A palletizing robot's waist turns 182° either way, and this piece, swinging on the fixed base, passes the push of a dog on the turning part to one of two crushable buffers. Measured from the centre of its seat, it pivots on an upright shoulder screw, Ø20 × 50 under a Ø30 head; the waist axis is 350 mm ahead; the Ø30 dog runs at 266 mm radius about that axis and hangs between 69 and 49 mm above the seat, from bosses whose faces are at 69; the buffers are Ø60.3 uprights, 44 ahead and 72 to either side, from 24 to 66 high; and the base's drum, 252 in radius, rises 33 mm. A crash brings about 100 kN at the dog, the hall is dusty, and 200 pieces are needed a year.

The push must go from the dog into the buffer as directly as possible, so both bear on one solid nose and little is left for the pivot. Ductile iron gives before it breaks, and sand casting makes the stepped shape with only the hub to machine.

The nose runs from 40 to 110 mm, which covers the dog's path at 69 to 99 and clears the screw's head. Its top at 66 overlaps the dog by 17 mm and passes 3 mm under the bosses. Below 38 mm the bar ends at 96, short of the drum, while the nose reaches over the drum with 5 mm to spare.

The bar is 28 wide and meets a buffer after swinging 27°. The mould parts at 38, where the outline changes. The Ø36 hub is reamed to 20 and faced to 49.7 high, which leaves 0.3 mm of play under the screw's head.

The model, in CadQuery:

```python
"""Stop lever. The waist's dog swings it against a crush tube, at 182 degrees either way."""

import cadquery as cq

DRAFT = 1
LEVER_HUB = 18
LEVER_WIDE = 28
LEVER_FOOT = 96
LEVER_NOSE = (40, 110)
LEVER_PARTING, LEVER_TOP, LEVER_SCREW = 38, 66, (20, 50, 16, 22)  # its shoulder screw: shoulder and thread
LEVER_HIGH = LEVER_SCREW[1] - 0.3


def disc(r):
    return cq.Sketch().circle(r)


def pad(x0, x1, wide, r):
    return cq.Sketch().push([((x0 + x1) / 2, 0)]).rect(x1 - x0, wide).reset().vertices().fillet(r)


def post(sketch, z0, z1, r=0):
    """A sketch drawn from z0 to z1 with draft, its far edge rounded."""
    up = z1 > z0
    plane = cq.Plane(origin=(0, 0, z0), xDir=(1, 0, 0), normal=(0, 0, 1 if up else -1))
    part = cq.Workplane(plane).placeSketch(sketch).extrude(abs(z1 - z0), taper=DRAFT)
    if r:
        part = part.faces(">Z" if up else "<Z").edges().fillet(r)
    return part


blank = (
    post(disc(LEVER_HUB), LEVER_PARTING, 0)
    .union(post(disc(LEVER_HUB), LEVER_PARTING, LEVER_HIGH))
    .union(post(pad(0, LEVER_FOOT, LEVER_WIDE, 6), LEVER_PARTING, 2, 3))
    .union(post(pad(0, LEVER_NOSE[0] + 10, LEVER_WIDE, 6), LEVER_PARTING, LEVER_HIGH - 2, 3))
    .union(post(pad(*LEVER_NOSE, LEVER_WIDE, 6), LEVER_PARTING, LEVER_TOP, 3))
)

hole = cq.Workplane("XY", origin=(0, 0, -1)).circle(LEVER_SCREW[0] / 2).extrude(LEVER_HIGH + 2)

result = blank.cut(hole)
```
